At the upper end of an electric leg, this part guides the 40 mm piston. Datum: piston axis; z = 0 is the face that the piston's buffer strikes.

- The end plate and the piston's wiper, 41 to 48 mm across, seat at z = 45. Four M5 screws hold the plate, 31 mm either side of the axis both ways, and reach 8.5 mm in.
- A lined bush, 44 mm outside and 40 mm long, is pressed in from below.
- Four ground 10 mm rods, 32 mm either side of the axis both ways, come 12 mm up past z = 0 and line the part up. They must slide in.
- On two opposite sides, at z = 22 and 30 mm either side of the axis, M8 screws hold the leg's cover. Bushes 14.05 mm across surround them, pressed 4 mm deep.
- The surrounding tube has an 84 mm bore.
- The buffer, a ring of 55 to 72 mm, pushes with up to 3,250 N.
- 720 a year.

Piston and rods must share one axis, so the seats of the bush and the rods are machined in one holding, from a block of 6061-T6. The block is 82 mm square and stands 1 mm clear of the tube, which then cannot push it out of line.

The 45 mm of height is shared out. The rod sockets take the lowest 12 mm, the side bushes' seats lie from 15 to 29 mm, and the M5 threads with their drill points start at about 31 mm. No hole breaks into another.

The bush's seat is 44 mm and 41 mm deep. Above it a 4 mm lip with a 41 mm bore stops the bush and carries the wiper. The rod sockets are 10.03 mm, a sliding fit for assembly. The M8 threads run 20 mm beyond their 14 mm seats and pass the bush's bore with an 8 mm wall. A 1 mm chamfer round the lower edge leads the block into place. The flat lower face takes the buffer.

The part in build123d (millimetres):

```python
"""Guide head."""

import math
from build123d import *

STROKE_IN, STROKE_OUT = 52, 57  # the piston's travel in and out, from where CARRIER_Z puts it to the buffers; at work the controller keeps 2 short of each
PITCH = {3: 0.5, 4: 0.7, 5: 0.8, 6: 1, 8: 1.25, 10: 1.5, 12: 1.75}
BODY_Z = (54, 558)
CORE = 82
CORE_R = 3
CORE_CHAMFER = 1
LEAD_IN = 0.5
POST_D = 14
POST_SEAT = 4
COVER_THREAD = 20
END_THREAD = 11
END_SCREW = 31
COVER_SCREW_X = 30
HEAD_SCREW_Z = 535
MOTOR_Z = 234
BLOCK_LENGTH = 88
BLOCK_TOP = MOTOR_Z + BLOCK_LENGTH
BUFFER_LENGTH = 25
CARRIER_FLANGE = 16
CARRIER_Z = BLOCK_TOP + BUFFER_LENGTH + STROKE_IN
T_GUIDE = 16
HEAD_Z = CARRIER_Z + CARRIER_FLANGE + T_GUIDE + BUFFER_LENGTH + STROKE_OUT
HEAD_LENGTH = BODY_Z[1] - HEAD_Z
ROD_D = 10
ROD_AT = 32
ROD_SOCKET = 12
ROD_PLAY = 0.03
ROD_BUSH_D = 44
ROD_BUSH_LENGTH = 40
HEAD_BORE = 41
BUSH_SEAT = ROD_BUSH_LENGTH + 1
HIGH = (Align.CENTER, Align.CENTER, Align.MAX)
CUT = Mode.SUBTRACT


def rounded_path(corners, close):
    """Edges through corners (x, y) or (x, y, radius)."""
    points, ends, edges = [Vector(*c[:2]) for c in corners], [], []
    for i, (corner, p) in enumerate(zip(corners, points)):
        if len(corner) < 3 or not corner[2]:
            ends.append((p, None, p))
            continue
        u, v = (points[i - 1] - p).normalized(), (points[(i + 1) % len(points)] - p).normalized()
        half, r = math.radians(u.get_angle(v)) / 2, corner[2]
        ends.append((p + u * (r / math.tan(half)), p + (u + v).normalized() * (r / math.sin(half) - r), p + v * (r / math.tan(half))))
    for i, (a, middle, b) in enumerate(ends):
        if middle is not None:
            edges.append(Edge.make_three_point_arc(a, middle, b))
        following = ends[(i + 1) % len(ends)][0]
        if (close or i < len(ends) - 1) and (following - b).length > 1e-6:
            edges.append(Edge.make_line(b, following))
    return Wire(edges)


def outline(*corners):
    """Adds a polygon with rounded corners to the sketch."""
    add(Face(rounded_path(corners, True)))


def tapped(size, depth, *places):
    """Blind threads along -z of each place: the thread, then the tap drill's hole and point."""
    core, deep = (size - PITCH[size]) / 2, depth + 2 * PITCH[size]
    with Locations(*places):
        Cylinder(size / 2, depth, align=HIGH, mode=CUT)
        Cylinder(core, deep, align=HIGH, mode=CUT)
        with Locations((0, 0, -deep)):
            Cone(0, core, core * math.tan(math.radians(31)), align=HIGH, mode=CUT)


def place(at=(0, 0, 0), z=(0, 0, 1), x=None):
    return Plane(at, x or ((1, 0, 0) if abs(z[0]) < 1e-9 else (-z[1], z[0], 0)), z).location


def square(half):
    return [(x, y) for x in (-half, half) for y in (-half, half)]


def seats(d, depth, *places):
    """Flat-bottomed holes with a lead-in, along -z of each place."""
    with Locations(*places):
        Cylinder(d / 2, depth, align=HIGH, mode=CUT)
        Cone(d / 2, d / 2 + LEAD_IN, LEAD_IN, align=HIGH, mode=CUT)


def core_block(length, screw_z):
    """A block inside the housing, with a lead-in below, and a seat and a thread for each of the cover's screws."""
    with BuildSketch() as section:
        RectangleRounded(CORE, CORE, CORE_R)
    block = extrude(section.sketch, amount=length)
    chamfer(block.edges().group_by(Axis.Z)[0], CORE_CHAMFER)
    mouths = [place((x, side * CORE / 2, screw_z), (0, side, 0)) for x in (-COVER_SCREW_X, COVER_SCREW_X) for side in (-1, 1)]
    seats(POST_D, POST_SEAT, *mouths)
    tapped(8, POST_SEAT + COVER_THREAD, *mouths)


def bored(*profile):
    """Cuts a stepped bore, given as corners (radius, z)."""
    with BuildSketch(Plane.XZ) as half:
        outline((0, profile[0][1]), *profile, (0, profile[-1][1]))
    revolve(half.sketch, Axis.Z, mode=CUT)


c = LEAD_IN
with BuildPart() as head:
    core_block(HEAD_LENGTH, HEAD_SCREW_Z - HEAD_Z)
    bored((ROD_BUSH_D / 2 + c, 0), (ROD_BUSH_D / 2, c), (ROD_BUSH_D / 2, BUSH_SEAT), (HEAD_BORE / 2, BUSH_SEAT), (HEAD_BORE / 2, HEAD_LENGTH))
    tapped(5, END_THREAD, *(place((x, y, HEAD_LENGTH)) for x, y in square(END_SCREW)))
    seats(ROD_D + ROD_PLAY, ROD_SOCKET, *(place((x, y, 0), (0, 0, -1)) for x, y in square(ROD_AT)))

result = head.part
```
